When a drone's arm is folded down for transport, this part stops its swing and keeps it off the edge of the thin body plate. Take the hinge pin's axis as datum, x outward and z up. The plate is 2 mm thick, with its underside at z = -9 and its edge at x = -8. Above it are four M3 threads at x = -41 and -25, y = ±15, reached through holes in the plate. The folded arm hangs plumb, and its round aluminium sleeve, 31 mm across with its axis at x = 8.5, begins at z = -9 and runs downward. Its side toward the body has an upright flat, 13 mm wide, at x = -7 from there to z = -24. Somebody may push the motor inward with 20 N, 384 mm below the pin. The craft works outdoors in fertiliser mist. Four per craft make 400 a year.

The stop sits close under the pin, so a small push becomes a large force. A 6 mm plate under the body meets the sleeve between 9 and 15 mm below the pin, and 20 x 384 / 12 = 640 N.

The sleeve's inner face hangs at x = -7, so the nose ends there, 1 mm beyond the body plate, and takes the contact alone. It is 16 mm wide before its corners are rounded, which leaves 13 mm straight for the sleeve's flat. On 13 x 6 mm the 640 N press with about 8 MPa.

From the nose the outline widens to all four screws, with at least 4 mm from each hole's centre to the edge. Each screw then sees about 160 N, or 9 MPa of bearing on 3 x 6 mm. The space between the rear screws is cut away, as the force reaches them along the two sides.

6061-T6 would bear that too. I choose 7075-T6, milled and anodised, because a sleeve that hangs slightly askew lands on an edge first.

The model, in CadQuery:

```python
"""Fold stop. Lies under the body plate, on four screws; the folded arm's sleeve rests on its nose.

x and y are measured from the hinge pin; z = 0 is the stop's underside, 15 mm below the pin's axis.
"""

import cadquery as cq

CLEAR = {2.5: 2.9, 3: 3.4, 4: 4.5, 5: 5.5}
PIVOT_UP = 7
FORK_SCREWS = [(x, y) for x in (-41, -25) for y in (-15, 15)]
STOP_T = 6
STOP_NOSE = 16
STOP_RIM = 4
CLAMP_BLEND = 5.5

(back, _), *_, (front, side) = FORK_SCREWS
half = [(-PIVOT_UP, STOP_NOSE / 2), (front + STOP_RIM, side + STOP_RIM), (back - STOP_RIM, side + STOP_RIM), (back - STOP_RIM, side - STOP_RIM)]
plan = [*half, (front - STOP_RIM, side - STOP_RIM), (front - STOP_RIM, STOP_RIM - side), *[(x, -y) for x, y in reversed(half)]]

stop = (
    cq.Workplane("XY")
    .polyline(plan)
    .close()
    .extrude(STOP_T)
    .edges("|Z")
    .filter(lambda e: abs(e.Center().x - (front - STOP_RIM)) < 0.01)
    .fillet(CLAMP_BLEND)
    .edges("|Z")
    .filter(lambda e: min(abs(e.Center().x - x) for x, _ in half) < 0.01)
    .fillet(STOP_RIM - 1)
    .faces(">Z")
    .workplane(origin=(0, 0, 0))
    .pushPoints(FORK_SCREWS)
    .hole(CLEAR[3])
)

result = stop
```
